An outdoor timer's mains socket needs a lid that falls shut by itself and sheds rain. It must meet these points, measured from the hinge axis, which lies 6 mm in front of the case's flat front:

- hinge pin 2 mm across, between ears 50.6 mm apart, which reach 3.9 mm below the axis and 4 mm in front of it, with that corner rounded to 1.5 mm;
- socket rim 42.2 mm across and 7 mm high, centred 28 mm below the axis;
- case front 64 mm wide; the next lid's knuckle starts 56.5 mm below the axis;
- two torsion springs on the pin, 3.5 mm across and 7.1 mm long, one at each end; each ends in a 2 mm hook that points inward, 3.3 mm below and 1.5 mm behind the axis;
- a rib on the case, 26.8 mm long and 4.8 mm high, 1 to 3 mm below the axis, is to stop the lid at 105 degrees;
- a lower rib in line with it, 48 mm long and 1.8 mm high, takes the springs' other legs;
- closing moment only about 6 N mm;
- sun, frost and rain; 200,000 a year.

With 6 N mm the lid presses its lower edge down with about 0.1 N, too little for a soft seal. Water is kept out by shape instead. A tube inside the lid surrounds the socket's rim with about 0.7 mm of air and overlaps it by 3.5 mm, and a skirt reaches down to the case. Behind the knuckle the skirt is cut back by 2 mm, and at the channel by more; there the case's two ribs, 1.8 and 4.8 mm high, dam the water that runs down its front.

The skirt's edge rises 0.31 mm toward the hinge. Without that, play on the pin would let the lid rest on its upper shoulders and gape below.

The knuckle is 50 mm wide. It has a 7.4 mm pocket near each end for a spring, and the 2.4 mm wall beside each pocket has an eye for the hook. Between them a channel makes room for the stop rib.

It is moulded in UV-stabilised flame-retardant polycarbonate with 1.6 mm walls. Bore and eyes all lie along the pin, so two side cores form them.

CAD program (FreeCAD, mm):

```python
"""Socket flap, shut: x along the hinge pin, y up from its axis, z forward from the case's flat front."""

import math

import FreeCAD as App
import Part
from FreeCAD import Vector

DRAFT, RIB_DRAFT = 1, 0.6
EDGE = 1
FLAP_Y, FLAP_LENGTH, FLAP_KNUCKLE, FLAP_SHOULDER = 117, 54.2, 25, 5.3
LID_WIDTH = 63.7
FLAP_CORNER = 2
LID_TOP = 10
HINGE_Z = 6
FLAP_WALL = 1.6
SKIRT_RISE = 0.35
KNUCKLE_R = 4
CHEEK = 1.2
POCKET = 7.4
POCKET_WALL = 2.4
PIN_D = 2
WIRE = 0.5
COIL_R = 1.5
LID_LEG = 3.3
SOCKET_Y = 89
RIM_D = 42.2
TUBE_END = 3.5


def outline(width, y0, y1, z, front, back):
    """A rectangle centred on x = 0, with corner radius front at y0 and back at y1."""
    x = width / 2
    corners = []
    for cx, cy, r, start in (
        (front - x, y0 + front, front, 180),
        (x - front, y0 + front, front, 270),
        (x - back, y1 - back, back, 0),
        (back - x, y1 - back, back, 90),
    ):
        angles = [math.radians(start + a) for a in (0, 45, 90)]
        corners.append([Vector(cx + r * math.cos(a), cy + r * math.sin(a), z) for a in angles])
    edges = []
    for i, corner in enumerate(corners):
        edges.append(Part.LineSegment(corners[i - 1][2], corner[0]).toShape())
        if corner[0].distanceToPoint(corner[2]) > 1e-6:
            edges.append(Part.Arc(*corner).toShape())
    return Part.Wire(edges)


def drafted(width, y0, y1, z0, z1, draft, front=0, back=0):
    """A block of that outline at z0, its sides leaning inward up to z1."""
    inset = (z1 - z0) * math.tan(math.radians(draft))
    bottom = outline(width, y0, y1, z0, front, back)
    top = outline(
        width - 2 * inset, y0 + inset, y1 - inset, z1, max(front - inset, 0), max(back - inset, 0)
    )
    return Part.makeLoft([bottom, top], True, True)


def rib(spots, size, z0, z1, draft=RIB_DRAFT):
    """Rectangular ribs or pockets, of that size at z0."""
    block = drafted(size[0], -size[1] / 2, size[1] / 2, z0, z1, draft)
    return Part.makeCompound([block.translated(Vector(x, y, 0)) for x, y in spots])


def barrel(r, knuckle):
    """A bar along the hinge axis, round above it and square below."""
    a = Vector(-knuckle, -10, HINGE_Z - r)
    b = Vector(-knuckle, 0, HINGE_Z - r)
    c = Vector(-knuckle, r, HINGE_Z)
    d = Vector(-knuckle, 0, HINGE_Z + r)
    e = Vector(-knuckle, -10, HINGE_Z + r)
    profile = Part.Wire([
        Part.LineSegment(a, b).toShape(),
        Part.Arc(b, c, d).toShape(),
        Part.LineSegment(d, e).toShape(),
        Part.LineSegment(e, a).toShape(),
    ])
    return Part.Face(profile).extrude(Vector(2 * knuckle, 0, 0))


def make_lid(length, knuckle, shoulder, wall, corner):
    """A skirted lid hanging from the hinge axis at y = 0, with a spring pocket at each end of its knuckle."""
    under, spring_x = HINGE_Z - KNUCKLE_R, knuckle - CHEEK - POCKET / 2
    lid = drafted(LID_WIDTH, -length, -shoulder, 0, LID_TOP, DRAFT, corner, EDGE + 0.25)
    top = max(lid.Faces, key=lambda face: face.CenterOfMass.z)
    lid = lid.makeFillet(EDGE, top.Edges)
    # the rounded knuckle
    lid = lid.fuse(
        rib([(0, -2)], (2 * knuckle, 14), under, LID_TOP).common(barrel(KNUCKLE_R, knuckle))
    )
    hollow = drafted(
        LID_WIDTH - 2 * wall, wall - length, -shoulder - wall, 0, LID_TOP - wall, DRAFT, corner - wall
    )
    lid = lid.cut(hollow)
    lid = lid.cut(rib([(0, -shoulder)], (2 * knuckle + 0.2, 2 * wall + 1), 0, under, 0))
    lid = lid.cut(skirt_relief(length, wall))
    # two spring pockets, and the channel for the pin between them
    pockets = rib([(-spring_x, 0), (spring_x, 0)], (POCKET, 2 * shoulder), 0, LID_TOP).fuse(
        rib([(0, -2)], (2 * (spring_x - POCKET / 2 - POCKET_WALL), 14), 0, LID_TOP)
    )
    room = barrel(KNUCKLE_R - wall, knuckle).fuse(
        Part.makeBox(2 * knuckle, 20, HINGE_Z, Vector(-knuckle, -10, 0))
    )
    return lid.cut(pockets.common(room)).cut(lid_holes(knuckle + 1))


def skirt_relief(length, wall):
    """The skirt's edge rises toward the hinge, so that the lid lands on its lower edge whatever its play on the pin"""
    profile = Part.makePolygon([
        Vector(-LID_WIDTH, 2 * wall - length, 0),
        Vector(-LID_WIDTH, 0, 0),
        Vector(-LID_WIDTH, 0, SKIRT_RISE),
        Vector(-LID_WIDTH, 2 * wall - length, 0),
    ])
    return Part.Face(profile).extrude(Vector(2 * LID_WIDTH, 0, 0))


def lid_holes(reach):
    """The bore for the hinge pin, and the eye for the spring's hook"""
    bore = Part.makeCylinder(
        PIN_D / 2 + 0.1, 2 * reach, Vector(-reach, 0, HINGE_Z), Vector(1, 0, 0)
    )
    eye = Part.makeBox(
        2 * reach, 1.3, 1.1,
        Vector(-reach, -LID_LEG + 0.1 - 1.3 / 2, HINGE_Z - COIL_R - WIRE / 2),
    )
    return bore.fuse(eye)


centre_y = SOCKET_Y - FLAP_Y
flap = make_lid(FLAP_LENGTH, FLAP_KNUCKLE, FLAP_SHOULDER, FLAP_WALL, FLAP_CORNER)
# splash tube round the socket's rim
tube_length = LID_TOP - FLAP_WALL - TUBE_END
tube_inset = tube_length * math.tan(math.radians(RIB_DRAFT))
tube_base = Vector(0, centre_y, TUBE_END)
outer_r = (RIM_D + 3.8) / 2
inner_r = (RIM_D + 1.4) / 2
flap = flap.fuse(Part.makeCone(outer_r - tube_inset, outer_r, tube_length, tube_base))
flap = flap.cut(Part.makeCone(inner_r, inner_r - tube_inset, tube_length, tube_base))

result = flap.removeSplitter()
Part.show(result)
```
